- Job: the wearer presses it to free the pin of the liner from the lock of an above-knee prosthetic socket.
- It sits on the outer end of the lock's flat steel stem, 3 mm wide and 2 mm thick, with corners rounded by 0.3 mm. The end of the stem is the datum.
- The stem is free for more than 20 mm behind its end and moves inward by 1.5 mm.
- Force: a spring pushes back with 4 N at rest and 7 N when pressed. Nothing pulls the button outward in use.
- Room: it moves between two struts with soft pads; a space 15 mm across, centred on the stem, is free.
- Found by touch behind the thigh, often with damp hands.
- Needed: 40 a year.

A fingertip has to find this behind the thigh, so I want the largest round cap that keeps clear of the pads: 12 mm across in the 15 mm space, with 1 mm edges. It is sintered in PA12, which needs no tool for 40 pieces.

The stem goes 5 mm deep into a slot of 3.2 by 2.2 mm. That leaves 0.1 mm all round for glue, and a chamfered mouth lets the stem find its way in. The finger's 7 N do not load the glue, since the stem's end bears on the slot's floor. The floor is 2 mm thick, which makes the button 7 mm long in all. The glue only has to keep the cap from being lost.

The model, in build123d:

```python
"""Release button. The end of the shuttle's stem is the origin."""

from types import SimpleNamespace as Sizes
from build123d import *

SHUTTLE = Sizes(w=15, t=2, hole=9, lead_in=1, travel=1.5, stem=3, ends=(-17, 55), corner=1)
RELEASE_D, RELEASE_L, RELEASE_SEAT, RELEASE_GLUE = 12, 7, 5, 0.2
EDGE_R = 1
LEAD_IN = 0.3  # half the chamfer at the slot's mouth
CUT = Mode.SUBTRACT
STANDING = (Align.CENTER, Align.CENTER, Align.MIN)


def rod(diameter, low, high, mode=Mode.ADD):
    with Locations((0, 0, low)):
        Cylinder(diameter / 2, high - low, align=STANDING, mode=mode)


with BuildPart() as cap:
    rod(RELEASE_D, -RELEASE_SEAT, RELEASE_L - RELEASE_SEAT)
    fillet(cap.edges().filter_by(GeomType.CIRCLE), EDGE_R)
    with Locations((0, 0, -RELEASE_SEAT)):
        Box(SHUTTLE.stem + RELEASE_GLUE, SHUTTLE.t + RELEASE_GLUE, RELEASE_SEAT, align=STANDING, mode=CUT)
    chamfer(cap.faces().sort_by(Axis.Z)[0].inner_wires()[0].edges(), 2 * LEAD_IN)

result = cap.part
```
